This part closes one side of the hood over a machine bridge and rises above it as the outer wall of a fin that carries a canopy. Measured from its lower front corner, y to the rear and z up, the hood's front and rear sheets meet its inner face at y 0 to 2 and 298 to 300, up to z = 460. Above that the fin's inner wall, 30 mm inboard, follows the same outline and takes three M6 canopy screws at (115, 742), (240, 742) and (275, 798); their nuts are 11 mm across. A strip 1.5 mm thick, bent to outer radii of 40 mm in front and 25 mm at the rear, runs flush with that outline above z = 460 and is welded to both walls, which closes the fin. The canopy's top is at z = 840, and nothing should stand above it. Each fin carries 210 N. One M5 screw at (170, 47) ties the hood to a separately welded column. Operators brush against the outside. Yearly need: 240.

Hood side and fin wall lie in one plane, so I make them one flat sheet: no seam shows on the outside, and the fin's load runs straight down into the hood. DC01, 1.5 mm thick, is laser-cut, welded in and powder coated. The fin gets its stiffness from the 30 mm box that it forms with its inner wall, not from this sheet alone.

The sheet is 300 mm deep, to match the front and rear sheets. Its top edge slopes from z = 716 in front to 833 at the rear. That stays under 840 and still leaves 17.6 mm from the front canopy screw to the edge, room for an 11 mm nut. The upper corners have radii of 40 and 25 mm.

The M5 hole is 6.5 mm, 1 mm wider than usual, because it joins two weldments that never match exactly. The outline is chamfered 0.25 mm on both sides, as hands and sleeves meet it.

The model, in CadQuery:

```python
"""Cheek."""

import cadquery as cq

CLEAR = {3: 3.4, 4: 4.5, 5: 5.5, 6: 6.6, 8: 9, 10: 11}
SKIN = 1.5
SHEET_BREAK = 0.25  # chamfer on the cut edges of the sheets that a hand meets
HOOD_D = 300
FIN_KNEE = 716
FIN_TOP = 833
FIN_RADII = (40, 25)
CHEEK_SPOT = (170, 47)


def fin_outline(low):
    return [(0, low), (HOOD_D, low), (HOOD_D, FIN_TOP), (0, FIN_KNEE)]


cheek = (
    cq.Workplane("YZ")
    .polyline(fin_outline(0))
    .close()
    .extrude(SKIN / 2, both=True)
)
cheek = cheek.edges("|X").edges("<Y").edges(">Z").fillet(FIN_RADII[0])
cheek = cheek.edges("|X").edges(">Z").fillet(FIN_RADII[1])

# Chamfers the outline on both sides. Round holes stay square.
cheek = cheek.faces("|X").edges().chamfer(SHEET_BREAK)
cheek = (
    cheek.copyWorkplane(cq.Workplane("YZ", origin=(SKIN / 2, 0, 0)))
    .pushPoints([CHEEK_SPOT])
    .hole(CLEAR[5] + 1)
)

result = cheek
```
